A quick-change bit holder has a sleeve that must return to its locked position by itself. The part that returns it surrounds a turning shaft of 11.97 mm diameter and pushes between a fixed collar, 16 mm across, and the sleeve's end face, which is 12.2 mm inside and 14.4 mm outside. These faces are 11 mm apart when locked and 7 mm when an operator pushes the sleeve back. The force should be at least 5 N locked and no more than 15 N pushed back, so that two fingers can work it. It is in the open, among dust and oil, and 1,000 are used a year.

Between an 11.97 mm shaft and a 14.4 mm face there is room for one layer of 1 mm wire. I coil it to 14.4 mm outside; the 12.4 mm inside then leaves 0.2 mm all round, and the shaft keeps the spring centred. With a free length only 1.2 times its mean diameter, it is too short to buckle.

Three active turns give about 1.4 N/mm. From a free length of 16 mm that makes 7 N at 11 mm and 13 N at 7 mm, inside both limits. Pushed back, the active turns still stand about 0.8 mm apart, so the sleeve reaches its own stop before the spring goes solid.

Each end has a closed turn, ground flat, because a bare wire end would push on one side and tilt a short sleeve. Ground only to half the wire's thickness at the tip, a flat would run about 171° round, less than half a turn, and the push would still be off centre. So I have both ends ground further, over about 280°, which leaves the wire's tips about 0.2 mm thick; the free length of 16 mm is measured over the flats. Spring steel wire is coiled without special tooling. The open turns, with gaps of about 2 mm when locked, let dirt fall out.

The part in build123d (millimetres):

```python
"""Sleeve spring. As fitted: right-handed, with a closed and ground turn at each end."""

from math import cos, radians, sin
from build123d import *

BODY_D = 40
SLEEVE_L = 12
SEAT_RING_Z = 23
SPRING_OD, SPRING_WIRE, SPRING_COILS = 14.4, 1, 3
COIL_GAP = 0.05
GROUND_ANGLE = 280  # how far round each flat runs; under 270 the push is off centre
SPRING_L = SEAT_RING_Z - SLEEVE_L
UP = (Align.CENTER, Align.CENTER, Align.MIN)


def polar(r, angle):
    return r * cos(radians(angle)), r * sin(radians(angle))


r, closed = (SPRING_OD - SPRING_WIRE) / 2, SPRING_WIRE + COIL_GAP
ground = closed * GROUND_ANGLE / 360 - SPRING_WIRE / 2  # the wire's middle starts and ends this far outside the flats
rises = [closed] + [(SPRING_L + 2 * ground - 2 * closed) / SPRING_COILS] * SPRING_COILS + [closed]
points = [(*polar(r, angle), sum(rises[:turn]) + rise * angle / 360 - ground) for turn, rise in enumerate(rises) for angle in range(0, 360, 30)]
points.append((r, 0, SPRING_L + ground))  # completes the last turn
with BuildPart() as spring:
    with BuildLine():
        coil = Spline(*points)
    with BuildSketch(Plane(origin=coil @ 0, z_dir=coil % 0)):
        Circle(SPRING_WIRE / 2)
    sweep(path=coil, is_frenet=True)
    Box(BODY_D, BODY_D, SPRING_L, align=UP, mode=Mode.INTERSECT)

result = spring.part
```
